We need 2,000 tyres a year for a classroom robot that steers by skidding. Take the tyre's inner face as datum, on the wheel's axis.

The wheel's rim runs from 0.5 to 17 mm. It is 28.4 mm across in the middle and tapers by 0.6° towards both edges. Round it, at 9 mm, runs a bead 0.5 mm high and 0.8 mm wide at its crest, with 45° flanks. The axle is 21.5 mm above the floor. The frame begins 1.5 mm inward of the datum; outward there are 25 mm free.

A tyre carries up to 1.5 N and should pass 0.03 N m to a smooth, dry floor. It is dragged sideways in every turn and must stay on the rim without glue, yet come off by hand.

The load is only 1.5 N, so a solid ring would hardly yield. I mould the tyre in natural rubber for its grip and make it hollow: two side walls of 3.6 mm and a middle rib of 2.8 mm, with a 4 mm channel on each side of the rib, open to the rim.

The axle's height fixes 43 mm outside. I take 18 mm of width, which covers the whole rim. The seat is 0.6 mm smaller than the rim, so it grips by about 2% of stretch, and a groove in the middle rib takes the bead against side forces.

Eighteen wavy grooves cross the tread, about 2.6 mm wide and 1.5 mm deep in the middle. Over the channels the skin is 3 mm thick, and about 1.3 mm of it remains under a groove. Their flanks open by 10° so that the mould's tread segments draw out. The core forms seat and channels, and the rubber is stretched off it.

The model, in FreeCAD:

```python
"""Tyre."""

import math
import FreeCAD as App
import Part
from FreeCAD import Vector

DRAFT = 0.6  # on moulded faces, degrees
TYRE_D, TYRE_W, TYRE_SHOULDER = 43, 18, 2.5
TYRE_MOUTH_D, TYRE_MOUTH = 30.4, 1.5  # the wider opening in each side wall, and its depth
GROOVES, GROOVE_W, GROOVE_DEPTH, GROOVE_RUNOUT = 18, 2.6, 1.5, 2.8
GROOVE_SWING, GROOVE_WAVE, GROOVE_DRAFT = 2, 20, 10  # the grooves snake across the tread
TREAD_RIB_W, TREAD_RIB_SUNK = 0.9, 0.4
RIM_D = 28.4
RIM_FROM = 0.5
RIM_TO = 17
BEAD_H, BEAD_W, BEAD_Z = 0.5, 0.8, TYRE_W / 2  # keeps the tyre on the rim
CARCASS_T, SIDE_WALL, MIDDLE_RIB = 3, 3.6, 2.8  # the tyre is hollow on both sides of a rib
TYRE_STRETCH = 0.6  # on the diameter
SIDES = (-1, 1)
TAPER = math.tan(math.radians(DRAFT))
ORIGIN, Z_AXIS = Vector(0, 0, 0), Vector(0, 0, 1)


def rim_line(shrink=0.0):
    """The rim's outer face with its bead, as (radius, z) from the inner side outward; it tapers both ways from the bead."""
    r = (RIM_D - shrink) / 2
    return [(r - (BEAD_Z - RIM_FROM) * TAPER, RIM_FROM), (r, BEAD_Z - BEAD_W / 2 - BEAD_H), (r + BEAD_H, BEAD_Z - BEAD_W / 2),
            (r + BEAD_H, BEAD_Z + BEAD_W / 2), (r, BEAD_Z + BEAD_W / 2 + BEAD_H), (r - (RIM_TO - BEAD_Z) * TAPER, RIM_TO)]


def snake(x, half):
    """The two flanks of a snaking band at x, the first going up and the second coming down."""
    stations = [TYRE_W * k / 8 for k in range(-1, 10)]
    flanks = [[Vector(x, GROOVE_SWING * math.sin(2 * math.pi * (z - TYRE_W / 2) / GROOVE_WAVE) + side * half, z) for z in stations]
              for side in SIDES]
    return flanks[0], flanks[1][::-1]


def spline(points):
    curve = Part.BSplineCurve()
    curve.interpolate(points)
    return curve.toShape()


def tread_groove():
    """One groove of the tread, on the +x side; a thin rib crosses it on the tyre's middle line."""
    r, middle = TYRE_D / 2, TYRE_W / 2
    wires = []
    for rise in (1, -GROOVE_RUNOUT - 1):
        half = GROOVE_W / 2 + (rise + GROOVE_DEPTH / 2) * math.tan(math.radians(GROOVE_DRAFT))
        up, down = snake(r + rise, half)
        wires.append(Part.Wire([spline(up), Part.makeLine(up[-1], down[0]), spline(down), Part.makeLine(down[-1], up[0])]))
    groove = Part.makeLoft(wires, True, True)

    # the carcass under the grooves
    low, high = Vector(r - GROOVE_RUNOUT, 0, -1), Vector(r - GROOVE_RUNOUT, 0, TYRE_W + 1)
    floor = Part.Arc(low, Vector(r - GROOVE_DEPTH, 0, middle), high).toShape()
    top, bottom = Vector(0, 0, TYRE_W * 9 / 8 + 1), Vector(0, 0, -TYRE_W / 8 - 1)
    profile = Part.Wire([floor, Part.makeLine(high, top), Part.makeLine(top, bottom), Part.makeLine(bottom, low)])
    carcass = Part.Face(profile).revolve(ORIGIN, Z_AXIS, 360)
    rib = Part.makeCylinder(r - TREAD_RIB_SUNK, TREAD_RIB_W, Vector(0, 0, middle - TREAD_RIB_W / 2))
    # turned so that the seam stays clear of the groove
    return groove.cut(carcass.fuse(rib).rotated(ORIGIN, Z_AXIS, 180))


def rounded_disc(radius, height, z, fillet):
    disc = Part.makeCylinder(radius, height, Vector(0, 0, z))
    return disc.makeFillet(fillet, [e for e in disc.Edges if isinstance(e.Curve, Part.Circle)])


groove, seat, mouth = tread_groove(), rim_line(TYRE_STRETCH), TYRE_MOUTH_D / 2

# the tread block on the +x side comes from a turned disc, so that no seam runs through a block
disc = rounded_disc(TYRE_D / 2, TYRE_W, 0, TYRE_SHOULDER)
up, down = snake(TYRE_D / 4, TYRE_D / 2 * math.sin(math.pi / GROOVES))
block = Part.Face(Part.makePolygon(up + down + up[:1])).extrude(Vector(TYRE_D / 2, 0, 0))
tyre = disc.cut(block).fuse(disc.rotated(ORIGIN, Z_AXIS, 180).common(block))
tyre = tyre.cut([groove.rotated(ORIGIN, Z_AXIS, (k + 0.5) * 360 / GROOVES) for k in range(GROOVES)]).removeSplitter()

# the opening, with the seat of the rim
low, high = seat[0][0] + TYRE_MOUTH * TAPER, seat[-1][0]
points = [(0, -1), (mouth, -1), (mouth, TYRE_MOUTH), (low, TYRE_MOUTH + 1), *seat[1:-1],
          (high, TYRE_W - TYRE_MOUTH - 1), (mouth, TYRE_W - TYRE_MOUTH), (mouth, TYRE_W + 1), (0, TYRE_W + 1), (0, -1)]
opening = Part.Face(Part.makePolygon([Vector(x, 0, z) for x, z in points])).revolve(ORIGIN, Z_AXIS, 360)
tyre = tyre.cut(opening)

hollow = BEAD_Z - MIDDLE_RIB / 2 - SIDE_WALL
for side in SIDES:
    z = BEAD_Z + side * (MIDDLE_RIB + hollow) / 2 - hollow / 2
    tyre = tyre.cut(rounded_disc(TYRE_D / 2 - CARCASS_T, hollow, z, 0.45 * hollow))

result = tyre
Part.show(result)
```
